This part hangs a 2 kg motor drive on a cabinet panel and closes its back. Take x to the right and z up from the case's lower left corner; the case is 62 wide and 190 high.

- Panel: M5 screws at x 5.5 and 53.5, z −10 and 200. One person should be able to set the drive down on the lower pair.
- Heat sink: a flat leg, 5 thick, from x 5 to 42, lies against the plate. It has 3.4 mm holes at x 14 and 35, z 15 and 175, reachable from the front only. The leg's back is 1.5 ahead of the panel. To its left, from x −17 to 5 and z 1.6 to 189, the sink's base and fins reach back to the panel itself.
- Cover: the inside of its right wall is at x 61. Three M3 screws come through it at z 15, 95 and 175, 9.5 mm ahead of the panel. The cover's walls, 1 thick, end 1.9 ahead of the panel.

Transport shocks pull with 100 N away from the panel. The plate also earths the cover. Yearly quantity: 3,000.

A flat back with one side wall is a laser-cut blank with a single fold. DC01 of 1.5 mm folds well and takes pressed-in fasteners.

Tabs reach 16 mm above and below the case. Each has two slots 6.5 wide, open to the outside, so the drive can be lowered on to the lower pair of screws, already in the panel, before the upper pair is fitted.

Four 3 mm holes take M3 studs, whose nuts go on from the front of the sink's leg. Nothing then stands out towards the panel. The folded flange lies against the cover's right wall and has three 4.2 mm holes for clinch nuts, because there is no access behind it once the cover is on.

A 100 N pull puts 50 N on each tab, 25 mm from the nearest studs. That is 1.25 N m on a section about 51 × 1.5 mm, or 65 MPa. Screw and stud seats stay free of powder coat, to carry the earth.

CAD program (CadQuery, mm):

```python
"""Rear plate. x and z run from the case's lower left corner, y back from its front; the panel is at y 148."""

import cadquery as cq

TAB_H = 16
DRIVE_W, DRIVE_D, DRIVE_H = 62, 148, 190
CASE_T = 1
REAR_PLATE_T = 1.5
SINK_FACE = 5
SINK_ROOT = -2
TAB_SLOTS, TAB_SLOT_W, TAB_SLOT_OUT = (5.5, 53.5), 6.5, 9
REAR_FLANGE, REAR_FLANGE_TO, SIDE_SCREWS = (4, DRIVE_H - 4), 133, [(138.5, z) for z in (15, 95, 175)]
SHELF_TIP = 42
REAR_STUDS, CLINCH_HOLE, STUD_HOLE = [(x, z) for x in (14, 35) for z in (15, 175)], 4.2, 3

CASE_GAP = 0.4
REAR_ROUND, REAR_RIGHT = 2 * REAR_PLATE_T, DRIVE_W - CASE_T


def rear_web():
    """The flat of the rear plate. The drive is set down on two M5 screws in the lower tab"""
    left, right, foot = SINK_FACE + 0.6, REAR_RIGHT - REAR_ROUND - 1, CASE_T - CASE_GAP
    lower = [(left, foot), (SINK_ROOT, foot), (SINK_ROOT, -TAB_H), (REAR_RIGHT, -TAB_H), (REAR_RIGHT, foot), (right, foot)]
    return (
        cq.Workplane("XZ", origin=(0, DRIVE_D, 0))
        .polyline(lower + [(x, DRIVE_H - z) for x, z in reversed(lower)])
        .close()
        .extrude(REAR_PLATE_T)
        .pushPoints([(x, z) for x in TAB_SLOTS for z in (-TAB_SLOT_OUT - 10, DRIVE_H + TAB_SLOT_OUT + 10)])
        .slot2D(20 + TAB_SLOT_W, TAB_SLOT_W, 90)
        .cutBlind(REAR_PLATE_T)
        .edges("|Y and (<Z or >Z)")
        .fillet(1)
    )


def rear_flange():
    """The strip bent forward along the right side."""
    z0, z1 = REAR_FLANGE
    return (
        cq.Workplane("XY", origin=(0, 0, z0))
        .moveTo(REAR_RIGHT, REAR_FLANGE_TO)
        .lineTo(REAR_RIGHT, DRIVE_D - REAR_ROUND)
        .tangentArcPoint((-REAR_ROUND, REAR_ROUND))
        .lineTo(SHELF_TIP, DRIVE_D)
        .lineTo(SHELF_TIP, DRIVE_D - REAR_PLATE_T)
        .lineTo(REAR_RIGHT - REAR_ROUND, DRIVE_D - REAR_PLATE_T)
        .tangentArcPoint((REAR_PLATE_T, -REAR_PLATE_T))
        .lineTo(REAR_RIGHT - REAR_PLATE_T, REAR_FLANGE_TO)
        .close()
        .extrude(z1 - z0)
    )


side_holes = (
    cq.Workplane("YZ", origin=(REAR_RIGHT - REAR_PLATE_T, 0, 0))
    .pushPoints(SIDE_SCREWS)
    .circle(CLINCH_HOLE / 2)
    .extrude(REAR_PLATE_T)
)
stud_holes = (
    cq.Workplane("XZ", origin=(0, DRIVE_D, 0))
    .pushPoints(REAR_STUDS)
    .circle(STUD_HOLE / 2)
    .extrude(REAR_PLATE_T)
)

result = rear_web().union(rear_flange()).cut(side_holes).cut(stud_holes)
```
